- One of four legs under a crop-spraying drone of up to 30 kg, leaning 13.5 degrees outward.
- Datum: the stop for its upper end, measured down the leg in mm.
- Body socket: 18.2 bore, grips from 0 to 38. A locking screw with a 3 mm pin end points at the leg's axis at 7.
- Crossbar clamp: 17.9 bore before tightening, 32 long, centred at 236.
- Foot clamp: 18.2 bore, grips the last 21; its stop lies at 389.
- Hardest landing: 3 g on one side, 440 N vertically at each foot. The foot's load line passes 85 outboard of the socket's mouth.
- Rental use: legs get bent, and a depot changes them singly.
- Mud, fertiliser, spray.
- 12,000 a year.

Bending at the socket's mouth governs: 440 N x 85 mm = 37 N m. The clamps call for 18 mm round, and a tube with a 1.5 mm wall has a section modulus of 296 mm3, so the stress is 126 MPa. In 6061-T6, which yields at about 240, that leaves nearly half in hand. I don't count on any help from the crossbar.

The leg is plain tube, sawn to 389 mm and anodised against spray and fertiliser. Straight stock with no formed ends is also the cheapest thing for a depot to keep.

Its one feature is a 3.4 mm hole, 7 mm from the upper end and through one wall only. The locking screw's pin drops into it, so the leg can neither slide out nor turn if the clamp slackens. The hole lies inside the socket, away from the bending at its mouth.

The model, in FreeCAD:

```python
"""Leg."""

from math import cos, radians

import FreeCAD as App
import Part
from FreeCAD import Vector

M3_CLEAR = 3.4
KEEL_Z = 415
LEG_D = 18
GEAR_WALL = 1.5
LEG_LEAN = 13.5
FOAM_D = 32
SKID_Z = FOAM_D / 2
LEG_START = 8
LIMIT_SCREW = 15
TEE_STOP = 13
LEG_REACH = (KEEL_Z - SKID_Z) / cos(radians(LEG_LEAN))
LEG_LONG = LEG_REACH - LEG_START - TEE_STOP
ALONG_X = Vector(1, 0, 0)


def tube(d, bore, z0, z1):
    base = Vector(0, 0, z0)
    outside = Part.makeCylinder(d / 2, z1 - z0, base)
    return outside.cut(Part.makeCylinder(bore / 2, z1 - z0, base))


leg = tube(LEG_D, LEG_D - 2 * GEAR_WALL, 0, LEG_LONG)
hole = Part.makeCylinder(M3_CLEAR / 2, LEG_D, Vector(0, 0, LIMIT_SCREW - LEG_START), ALONG_X)
leg = leg.cut(hole)  # the limit screw's end is a pin in this hole

result = leg
Part.show(result)
```
